A motor's rotor is balanced by drilling metal away at both ends. The magnets and the laminated core can't be drilled, so each end gets a plate for it.

- Shaft seat 30.05 mm (js6), with a relief groove 2 mm wide beside the collar; the plate must still grip at 140 °C.
- In front, the gap between the shaft's collar, 37 across, and the core is 4 mm, and the plate fills it; the same plate serves at the rear.
- The magnets begin at radius 25.7 mm, level with the core's end. The plate must neither cover them nor draw off their flux.
- At least 25 g mm must be removable at each end.
- 6,000 rpm; 10,000 plates a year.

Steel would lead flux away from the magnets' ends, so the plate is non-magnetic. Between aluminium and brass, density decides: a 5 mm hole, 3 deep, at a radius of 21.5 mm, where the drill clears the collar, takes out 0.5 g of brass, or 11 g mm. Three side by side pass the 25 g mm asked; aluminium would need about three times as many. The drill is ground flat at its end: a usual 118° point would reach 1.5 mm deeper, through the plate and into the core.

Brass grows more than the steel shaft. From 20 to 140 °C that costs 30 x 120 x 0.0000085 = 0.03 mm of the fit. The bore is therefore 29.98 H7, which leaves at least 0.04 mm of interference when cold, and 0.01 mm when hot. In front, the relief groove and the bore's chamfer leave only 1.5 mm of the bore's length on the seat. Hot, and with a friction of 0.1, that still holds about 150 N, ample for a plate of 42 g.

The outside is 50 mm, 0.7 mm inside the magnets all round. The plate is turned from thick C360 tube, parted off and faced to 4 mm, with both ends of the bore chamfered so that it can be pressed on either way round.

CAD program (build123d, mm):

```python
"""Balancing plate."""

import functools
from build123d import *

LEAD_IN = 0.5
ROTOR_BORE = 30
PLATE_D = 50
PLATE_T = 4
PLATE_BORE = ROTOR_BORE - 0.02  # brass grows more than the shaft, and must still grip in a hot rotor


def outline(points, plane=Plane.XY):
    """A polygon; a point's third number rounds that corner."""
    with BuildSketch(plane) as sketch:
        Polygon(*[p[:2] for p in points], align=None)
        for x, y, radius in (p for p in points if len(p) == 3):
            fillet(sketch.vertices().sort_by_distance((x, y, 0))[0], radius)
    return sketch.sketch


def section(points):
    """The half section (r, z) of a round shape."""
    return outline(points, Plane.XZ)


@functools.cache
def make_balancing_plate():
    inner, outer, c = PLATE_BORE / 2, PLATE_D / 2, LEAD_IN
    with BuildPart() as plate:
        revolve(section([(inner, c), (inner + c, 0), (outer, 0), (outer, PLATE_T - c), (outer - c, PLATE_T), (inner + c, PLATE_T), (inner, PLATE_T - c)]), Axis.Z)
    return plate.part


result = make_balancing_plate()
```
